Four cameras in a drone's pod are calibrated together, and must then never shift against each other. Your part holds them; we need 100,000 a year. z runs along the fisheyes' common axis from the pod's middle; "ahead" is forward of it.

Two fisheyes, 9 g each, look out at +z and -z. Each has a 15.6 mm square block from 3.4 to 11.6 and a 13 mm barrel from there to 29.4. They are put in from behind and glued. Two forward cameras, 7.6 mm square, are glued on faces 12.9 ahead at z = ±24.5, each located by two 1.65 mm holes at x, z = (2.5, -2.5) and (-2.5, 2.5) from its middle.

A light board, 10 x 27, is screwed on 10.6 ahead, with 1.4 mm screws at z = ±10.8; the gyro on its back needs an opening of 12 x 15. The pod's two halves clamp your part by 1.4 mm screws at x = ±11.3, z = ±21.5, between -4.5 and -3.4. The pod is 26.6 wide inside at the back and 20 at 8 mm ahead. Our casters pour aluminium only. Weight matters.

One piece must tie four cameras together, stay stiff and weigh little. A plastic frame would creep and move with heat. I take A380, pressure die cast and tumbled. Only the six screw holes, two of 1.25 mm and four of 1.6, are drilled, because core pins under about 2.5 mm don't last in an aluminium die. The seats need no machining: the cameras are glued and then calibrated, so cast seats are accurate enough.

The shape is a channel, open to the back, with walls of about 1.1 mm and, at the narrowest, 15.8 mm of room inside for the fisheye blocks. Cross walls at z = ±13 and ±23 have round saddles for the barrels, also open to the back. Two pads in the middle, between the blocks, set their places along z. Everything draws along one direction, so that the die needs no slides. This settles two shapes. Behind the forward cameras' seats, only the rear half of the die reaches the outer faces of the end cross walls. If these widened toward the back by 0.9°, they would lock the casting in the die by about 0.05 mm, so they narrow toward the back by 1°, over their whole width. The two middle pads end inside the wall. If they were 0.6 mm longer, their outer ends would stand out of the channel's rounded edges by up to 0.46 mm, and their draft of 2° would lock there by about 0.03 mm.

The front wall runs on to z = ±29 and carries two raised seats with pegs for the forward cameras. The seats are hollow behind, which saves metal and keeps the walls even. Two short posts take the light board round the gyro's opening. Lugs 1.1 thick fill the clamping gap exactly. Between the saddles the side walls are cut down, because little load passes there.

CAD program (CadQuery, mm):

```python
"""Optical carrier. One casting holds all four cameras in calibration"""

import math
import cadquery as cq

CAMERA_BODY = 7.6
DOWEL = (1.5, 0.9)
CAMERA_DOWELS = (2.5, 2.5)
CLEAR = 1.6
BOSS = 3.2
LIGHT_BOARD_AHEAD = 10.6
LIGHT_SCREW_Z = 10.8
STEREO_HALF = 24.5
POD_SPLIT = -4.5
FISHEYE_BARREL = 13
FISHEYE_FROM = 3.4
CARRIER_AHEAD, CARRIER_WALL, CARRIER_HALF, CARRIER_END, SADDLES = 8.2, 1.1, 8.1, 29, (13, 23)
STEREO_SEAT = 12.9
POD_SCREW_X, POD_SCREW_Z = 11.3, 21.5
SIDE = cq.Plane.named("YZ")  # sketches in (y, z), along x
ACROSS = cq.Plane.named("XZ")  # sketches in (x, z), toward the nose


def tan(degrees):
    return math.tan(math.radians(degrees))


def oblong(width, height, radius, u=0, v=0):
    return [(u + i * width / 2, v + j * height / 2, radius) for i, j in ((1, -1), (1, 1), (-1, 1), (-1, -1))]


def turns(corners):
    """Each corner with the directions of the edges into and out of it."""
    points = [cq.Vector(u, v) for u, v, _ in corners]
    return [(p, (p - points[k - 1]).normalized(), (points[(k + 1) % len(points)] - p).normalized(), corners[k][2]) for k, p in enumerate(points)]


def inset(corners, by):
    """An anticlockwise outline moved inward."""
    out = []
    for p, a, b, r in turns(corners):
        p = p + cq.Vector(-a.y - b.y, a.x + b.x) * (by / (1 + a.dot(b)))
        out.append((p.x, p.y, r and max(r - math.copysign(1, a.cross(b).z) * by, 0.25)))
    return out


def outline(corners, height, plane):
    """Lines and arcs round the corners; radii too large for their edge shrink to fit."""
    legs = turns(corners)
    wanted = [r * math.tan(a.getAngle(b) / 2) for _, a, b, r in legs]
    fits = [min(1, 0.94 * (legs[k][0] - legs[k - 1][0]).Length / max(wanted[k] + wanted[k - 1], 1e-9)) for k in range(len(legs))]
    arcs = []
    for k, (p, a, b, _) in enumerate(legs):
        run = wanted[k] * min(fits[k], fits[(k + 1) % len(legs)])
        p = p + cq.Vector(0, 0, height)
        arcs.append((p - a * run, a, p + b * run, run))
    edges = []
    for k, (start, way, end, run) in enumerate(arcs):
        edges.append(cq.Edge.makeLine(arcs[k - 1][2], start))
        if run:
            edges.append(cq.Edge.makeTangentArc(start, way, end))
    return cq.Wire.assembleEdges(edges).moved(cq.Location(plane))


def drafted(corners, start, end, draft):
    """A prism toward the nose that narrows from start to end."""
    narrow = inset(corners, abs(end - start) * tan(draft))
    return cq.Solid.makeLoft([outline(corners, start, ACROSS), outline(narrow, end, ACROSS)], True)


def prism(corners, start, end, plane):
    return cq.Solid.extrudeLinear(outline(corners, start, plane), [], plane.zDir * (end - start))


def peg(x, z, start, end, d, draft):
    """A round boss, d across at start, that narrows toward the nose."""
    length = end - start
    return cq.Solid.makeCone(d / 2, d / 2 - length * tan(draft), length, cq.Vector(x, -start, z), ACROSS.zDir)


POD_SCREWS = [(i * POD_SCREW_X, j * POD_SCREW_Z) for i in (1, -1) for j in (1, -1)]

front, outer, end = CARRIER_AHEAD + CARRIER_WALL, CARRIER_HALF + CARRIER_WALL, POD_SCREW_Z + 3
channel = prism(
    [(outer + 0.1, -POD_SPLIT, 0), (-outer - 0.1, -POD_SPLIT, 0), (0.3 - outer, -front, 2.4), (outer - 0.3, -front, 2.4)],
    -end, end, cq.Plane.named("XY"),
)
# the end faces narrow toward the back, because only the rear die half reaches them behind the front wall's ends
ends = prism(
    [(-POD_SPLIT + 1, 0.28 - end, 0), (-POD_SPLIT + 1, end - 0.28, 0), (-front - 1, end, 0), (-front - 1, -end, 0)],
    -20, 20, SIDE,
)
flanges = (
    cq.Workplane(ACROSS)
    .workplane(offset=POD_SPLIT)
    .rarray(1, 2 * POD_SCREW_Z, 1, 2)
    .slot2D(2 * POD_SCREW_X + 3.4, 3.4)
    .extrude(CARRIER_WALL)
)
carrier = (
    cq.Workplane(obj=channel)
    .intersect(ends)
    .union(prism(oblong(CAMERA_BODY + 2, 2 * CARRIER_END, 2), CARRIER_AHEAD, front, ACROSS))
    .union(flanges)
)

bays = [(-SADDLES[0] + 0.7, SADDLES[0] - 0.7), (SADDLES[0] + 0.7, SADDLES[1] - 0.7), (-SADDLES[1] + 0.7, -SADDLES[0] - 0.7)]
for z0, z1 in bays:
    carrier = carrier.cut(drafted(oblong(2 * CARRIER_HALF + 0.3, z1 - z0 + 0.4, 0.8, 0, (z0 + z1) / 2), POD_SPLIT - 0.5, CARRIER_AHEAD, 1.6))

seat = FISHEYE_BARREL / 2 + 0.08
saddle = prism([(seat, -seat, seat), (seat + 0.4, 6, 0), (-seat - 0.4, 6, 0), (-seat, -seat, seat)], -40, 40, cq.Plane.named("XY"))
carrier = carrier.cut(saddle.fuse(cq.Solid.makeCylinder(seat, 80, cq.Vector(0, 0, -40))))

for way in (1, -1):
    carrier = carrier.union(peg(0, way * LIGHT_SCREW_Z, front - 0.2, LIGHT_BOARD_AHEAD, BOSS + 0.4, 3))
    carrier = carrier.union(drafted(oblong(CAMERA_BODY + 0.4, CAMERA_BODY + 0.4, 1, 0, way * STEREO_HALF), front - 0.2, STEREO_SEAT, 3))
    # two dowels on each stereo seat
    for i in (1, -1):
        x, z = i * CAMERA_DOWELS[0], way * STEREO_HALF - i * CAMERA_DOWELS[1]
        carrier = carrier.union(peg(x, z, STEREO_SEAT - 0.3, STEREO_SEAT + DOWEL[1], DOWEL[0] + 0.1, 9))

# The channel's walls are cut down between the saddles.
spans = [(1.4 - SADDLES[0], SADDLES[0] - 1.4), (SADDLES[0] + 1.4, POD_SCREW_Z - 2.6), (2.6 - POD_SCREW_Z, -SADDLES[0] - 1.4)]
for z0, z1 in spans:
    carrier = carrier.cut(
        prism([(6, z0 - 0.2, 0), (6, z1 + 0.2, 0), (3.4 - CARRIER_AHEAD, z1 - 0.3, 1.5), (3.4 - CARRIER_AHEAD, z0 + 0.3, 1.5)], -12, 12, SIDE)
    )

# stereo hollows
for way in (1, -1):
    carrier = carrier.cut(drafted(oblong(CAMERA_BODY - 2, CAMERA_BODY - 2, 1, 0, way * STEREO_HALF), CARRIER_AHEAD - 2.4, STEREO_SEAT - CARRIER_WALL, 3.5))

# the fisheyes seat on these, which end inside the wall
for way in (1, -1):
    carrier = carrier.union(drafted(oblong(1.8, 2 * FISHEYE_FROM - 0.1, 0, way * (CARRIER_HALF - 0.7)), CARRIER_AHEAD + 0.2, CARRIER_AHEAD - 2.4, 2))

pod_holes = cq.Workplane(ACROSS).workplane(offset=POD_SPLIT - 1).pushPoints(POD_SCREWS).circle(CLEAR / 2).extrude(2.4)
light_holes = (
    cq.Workplane(ACROSS)
    .workplane(offset=CARRIER_AHEAD - 0.5)
    .rarray(1, 2 * LIGHT_SCREW_Z, 1, 2)
    .circle(0.625)
    .extrude(4)
)
carrier = carrier.cut(pod_holes).cut(light_holes)

# the pod's gyro lies here, and the light's leads pass
carrier = carrier.cut(prism(oblong(12, 15, 2), CARRIER_AHEAD - 0.5, CARRIER_AHEAD + 3.5, ACROSS))
for way in (1, -1):
    window = oblong(10, 5, 1.5, 0, way * (SADDLES[0] + POD_SCREW_Z - 0.8) / 2)
    carrier = carrier.cut(prism(window, CARRIER_AHEAD - 0.5, CARRIER_AHEAD + 3.5, ACROSS))

result = carrier
```
